This long side of a roller bed measures 1,524 mm; 16,000 a year, indoors. Heights count from its underside, distances from its ends: twenty 6.35 mm axles stand in it 47.6 mm up, at 76.2 mm pitch from 38.1 mm, and their 34.9 mm rollers must stand above it and run to 5.3 mm from its inner face. Three cross members meet that face with pairs of M6 bolts, 40 mm apart and 14 mm up, at the middle and 609.6 mm either side. An M8 coupling bolt or rod passes 15 mm from each end, 20 mm up, and the next bed's hook drops in from above outside the face, reaching 32.5 mm. Stand heads 1,330 mm apart hold the underside with M6 square-neck bolts, 110 mm apart and 17 mm outside the inner face; one stand may also sit under a joint. It carries 3 kN, evenly spread.

A long piece of constant section in this number suits roll forming from galvanised coil, with every hole punched while the strip is flat. I make it a channel, 63.5 × 25.4 × 2.7 mm, with the flanges outward: the inner face stays flat, so the rollers can run close to it, and the top lies 1.5 mm below the roller tops.

The load gives 1.97 N/mm × 1330² / 8 = 435 N·m. Over about 4,800 mm³ at an axle hole that is 91 MPa, low even for soft forming sheet.

The top flange stops 36 mm from each end, which opens the way for the hook, and the web's corner falls away at 45°. The lower flange runs full length and takes the stand bolts in 6.6 mm square holes that hold their necks. Two more such holes, 55 mm from the ends, serve a stand under a joint. The hole pattern is symmetrical, so one rail fits either side.

CAD program (build123d, mm):

```python
"""Side rail. x runs along it from the middle of its length, y up from its underside, z outward from its inner face."""

from build123d import *

SHEET = 2.7  # 12 gauge; every bend has an inside radius of one thickness
CLEAR = {6: 6.6, 10: 11}  # clearance holes, ISO 273 medium
BED_L = 1524
RAIL_H, RAIL_FLANGE = 63.5, 25.4
RAIL_NOSE, RAIL_CHAMFER = 36, 20  # the top flange ends short, to let the next bed's hook down, and the web falls at 45 degrees
RAIL_CORNER = 6  # on the flanges' ends
ROLLERS, PITCH, AXLE_H = 20, 76.2, 47.6
AXLE_HOLE = 6.8  # takes a 1/4 in round axle
MEMBERS, MEMBER_PITCH = 3, 609.6
CROSS_DEPTH = 28
MEMBER_BOLTS = 40
COUPLING_INSET, COUPLING_H = 15, 20  # so near the end that a hook comes down in front of the last axle
COUPLING_HOLE = 8.4  # ISO 273 fine
STAND_Y = 665  # the stand heads end inside the bed's length, so that two sections butt
TOP_BOLTS, TOP_BOLT_OUT = 110, 17  # apart, and out from the rail's inner face
ROLLER_Y = [(i - (ROLLERS - 1) / 2) * PITCH for i in range(ROLLERS)]
MEMBER_Y = [(i - (MEMBERS - 1) / 2) * MEMBER_PITCH for i in range(MEMBERS)]
MEMBER_BOLT_H = CROSS_DEPTH / 2
MEMBER_BOLT_Y = [y + s * MEMBER_BOLTS / 2 for y in MEMBER_Y for s in (-1, 1)]
TOP_BOLT_Y = [e * STAND_Y + s * TOP_BOLTS / 2 for e in (-1, 1) for s in (-1, 1)]
FLANGE_HOLE_Y = TOP_BOLT_Y + [e * (BED_L - TOP_BOLTS) / 2 for e in (-1, 1)]  # two more for a stand under a joint
NOSE_OUTLINE = [(BED_L / 2 - x, RAIL_H - y) for x, y in (
    (0, 2 * SHEET + RAIL_CHAMFER), (RAIL_CHAMFER, 2 * SHEET), (RAIL_NOSE, 2 * SHEET), (RAIL_NOSE, 0), (0, 0))]
COUPLING_Y = BED_L / 2 - COUPLING_INSET
ON_EDGE = (Align.CENTER, Align.MIN)


def channel_section(width, depth, t):
    """A formed U, its back on the x axis."""
    with BuildSketch() as section:
        RectangleRounded(width, 2 * depth, 2 * t, align=ON_EDGE)
        offset(amount=-t, mode=Mode.SUBTRACT)
        Rectangle(width, depth, align=ON_EDGE, mode=Mode.INTERSECT)
    return section.sketch


with BuildPart() as rail:
    with BuildSketch(Plane.YZ):
        with Locations((RAIL_H / 2, 0)):
            add(channel_section(RAIL_H, RAIL_FLANGE, SHEET))
    extrude(amount=BED_L / 2, both=True)
    with BuildSketch():
        Polygon(NOSE_OUTLINE, align=None)
    nose = extrude(amount=RAIL_FLANGE, mode=Mode.SUBTRACT)
    mirror(nose, about=Plane.YZ, mode=Mode.SUBTRACT)
    fillet(rail.edges().filter_by(Axis.Y).group_by(Axis.Z)[-1], RAIL_CORNER)
    with Locations([(y, AXLE_H) for y in ROLLER_Y]):
        Hole(AXLE_HOLE / 2)
    with Locations([(y, MEMBER_BOLT_H) for y in MEMBER_BOLT_Y]):
        Hole(CLEAR[6] / 2)
    with Locations((-COUPLING_Y, COUPLING_H), (COUPLING_Y, COUPLING_H)):
        Hole(COUPLING_HOLE / 2)
    with BuildSketch(Plane.XZ):
        with Locations([(y, TOP_BOLT_OUT) for y in FLANGE_HOLE_Y]):
            Rectangle(CLEAR[6], CLEAR[6])  # takes a rail bolt's square neck
    extrude(amount=-SHEET, mode=Mode.SUBTRACT)

result = rail.part
```
